A wire feeder rides on the elbow of a welding robot, and this part joins it to the pedestal below. From the centre of the pedestal's flat top, the pedestal takes four M6 bolts at (±51, ±28); the feeder, a box 130 mm wide, stands on four insulating stand-offs, 20 mm across and 24 mm high with M6 threads, at x = −32 and 126, y = ±45. The feeder weighs 5.5 kg with its centre 150 mm above the pedestal, and the arm shakes it with up to 2 g in any direction; 400 a year.

Sideways shaking is the hard case: 5.5 kg × 20 m/s² × 0.15 m is about 16 N m, which would rock the stand-offs on a thin floor. I fold a U from 2 mm steel, 281 mm long and 142 mm wide, with sides 21 mm high. The sides stiffen the floor where it overhangs the pedestal, and end 5 mm below the feeder.

They also brace the stand-offs. Beside each one, 11.5 mm up, the side has a 6.6 mm hole for an M6 screw that jacks against it across a 14 mm gap. The hole is plain, so a nut inside the side takes the screw's push, and one outside locks it. The side then takes part of the sideways force, and the stand-off rocks less on its foot. The floor still bends: 16 N m over 90 mm pulls or pushes with about 90 N at each stand-off, some 25 mm from a bolt or a side. That is 2.3 N m, or about 85 MPa in a 40 mm strip of the floor, and mild steel yields at 235 MPa.

Laser cutting makes all the holes in the flat blank, and two bends finish it without a special tool. The sides also have a row of 6 mm slots.

CAD program (build123d, mm):

```python
"""Tray. The centre of the pedestal's top is at x = 67, y = 0, z = 0; the floor lies on it."""

import math
from build123d import *

CLEARANCE = {3: 3.4, 4: 4.5, 5: 5.5, 6: 6.6, 8: 9, 10: 11, 12: 13.5, 16: 18}


def polar(r, angle, centre=(0, 0)):
    return centre[0] + r * math.cos(math.radians(angle)), centre[1] + r * math.sin(math.radians(angle))


def grid(w, h, centre=(0, 0)):
    return [(centre[0] + i * w / 2, centre[1] + j * h / 2) for i, j in ((1, 1), (-1, 1), (-1, -1), (1, -1))]


def slanted(along, across, angle, origin=(0, 0)):
    """A place along and across a line that leaves origin at angle."""
    return polar(across, angle + 90, polar(along, angle, origin))


TRAY_BOLTS = grid(102, 56, (67, 0))
TRAY_X, TRAY_W, TRAY_H, TRAY_T = (-40, 241), 142, 21, 2
TRAY_SLOTS, TRAY_SLOT_W, TRAY_SLOT_Z = [(0, 26), (44, 112), (122, 144), (148, 184), (202, 226)], 6, 11.5
TRAY_END_HOLES = [(x, TRAY_SLOT_Z) for x in (TRAY_X[0] + 7, TRAY_X[1] - 7)]
FEEDER_FEET = grid(158, 90, (114, 0))
BRACE_PLACES = [(x, TRAY_SLOT_Z) for x, y in FEEDER_FEET if y > 0]
WAYS = {"+X": Vector(1, 0, 0), "-X": Vector(-1, 0, 0), "+Y": Vector(0, 1, 0), "-Y": Vector(0, -1, 0), "+Z": Vector(0, 0, 1), "-Z": Vector(0, 0, -1)}
UP = (Align.CENTER, Align.CENTER, Align.MIN)


def spot(way, level, place):
    u, v = place
    return Vector({"X": (level, u, v), "Y": (u, level, v), "Z": (u, v, level)}[way[-1]])


def facing(way, level, place=(0, 0), clock=0):
    """The place on a face whose z looks along way; clock turns its x from the first of the face's coordinates to the second."""
    return Plane(spot(way, level, place), spot(way, 0, polar(1, clock)), WAYS[way]).location


def outline(corners, to_space, inset=0):
    """A closed outline through corners (u, v) or (u, v, radius), moved in by inset."""
    points = [complex(*c[:2]) for c in corners]
    sense = math.copysign(1, sum((a.conjugate() * b).imag for a, b in zip(points, points[1:] + points[:1])))
    runs = []
    for k, corner in enumerate(corners):
        a, b = points[k] - points[k - 1], points[(k + 1) % len(points)] - points[k]
        a, b = a / abs(a), b / abs(b)
        turn = math.atan2((b / a).imag, (b / a).real)
        tip = points[k] + inset * sense * 1j * (a + b) / (1 + math.cos(turn))
        r = max(corner[2] - inset * sense * math.copysign(1, turn), 0.5) if len(corner) > 2 else 0
        reach = r * math.tan(abs(turn) / 2)
        crest = tip + (b - a) / abs(b - a) * r * (1 / math.cos(turn / 2) - 1) if r else tip
        runs.append([to_space((p.real, p.imag)) for p in (tip - a * reach, crest, tip + b * reach)])
    edges = []
    for before, run in zip(runs[-1:] + runs, runs):
        if (run[0] - before[2]).length > 1e-6:
            edges.append(Edge.make_line(before[2], run[0]))
        if (run[2] - run[0]).length > 1e-6:
            edges.append(Edge.make_three_point_arc(*run))
    return Face(Wire(edges))


def sketch(way, level, corners, inset=0):
    return outline(corners, lambda place: spot(way, level, place), inset)


def oblong(size, centre=(0, 0), corner=0, turn=0):
    places = [slanted(*p, turn, centre) for p in grid(*size)] if turn else grid(*size, centre)
    return [(*p, corner) if corner else p for p in places]


def prism(way, level, corners, height, mode=Mode.ADD, taper=0, inset=0):
    face = sketch(way, level, corners, inset)
    face = face if face.normal_at().dot(WAYS[way]) > 0 else -face
    return extrude(face, height, taper=taper, mode=mode)


def barrel(way, level, places, d, height, mode=Mode.ADD):
    with Locations(*(facing(way, level, place) for place in places)):
        Cylinder(d / 2, height, align=UP, mode=mode)


def block(x, half, z, mode=Mode.ADD, corner=0):
    prism("+Y", -half, oblong((x[1] - x[0], z[1] - z[0]), (sum(x) / 2, sum(z) / 2), corner), 2 * half, mode)


def pierce(places, d, way="+Z", level=0, depth=20):
    barrel(way, level, places, d, depth, Mode.SUBTRACT)


def folded(line, t, r):
    """The section of a sheet whose outer face follows line, turning left at each corner with inner radius r."""
    points = [complex(*p) for p in line]
    ways = [(b - a) / abs(b - a) for a, b in zip(points, points[1:])]
    inner = [p + t * 1j * (a + b) / (1 + (b / a).real) for p, a, b in zip(points, ways[:1] + ways, ways + ways[-1:])]
    ends = (0, len(points) - 1)
    return [(p.real, p.imag, *(() if k in ends else (radius,))) for side, radius in ((list(enumerate(points)), r + t), (list(enumerate(inner))[::-1], r)) for k, p in side]


TRAY_LINE = [(-TRAY_W / 2, TRAY_H), (-TRAY_W / 2, 0), (TRAY_W / 2, 0), (TRAY_W / 2, TRAY_H)]

with BuildPart() as part:
    prism("+X", TRAY_X[0], folded(TRAY_LINE, TRAY_T, TRAY_T), TRAY_X[1] - TRAY_X[0])
    pierce(TRAY_BOLTS + FEEDER_FEET, CLEARANCE[6], depth=TRAY_T)
    pierce(BRACE_PLACES, CLEARANCE[6], "+Y", -TRAY_W / 2, TRAY_W)
    pierce(TRAY_END_HOLES, TRAY_SLOT_W, "+Y", -TRAY_W / 2, TRAY_W)
    for slot in TRAY_SLOTS:
        block(slot, TRAY_W, (TRAY_SLOT_Z - TRAY_SLOT_W / 2, TRAY_SLOT_Z + TRAY_SLOT_W / 2), Mode.SUBTRACT, TRAY_SLOT_W / 2)

result = part.part
```
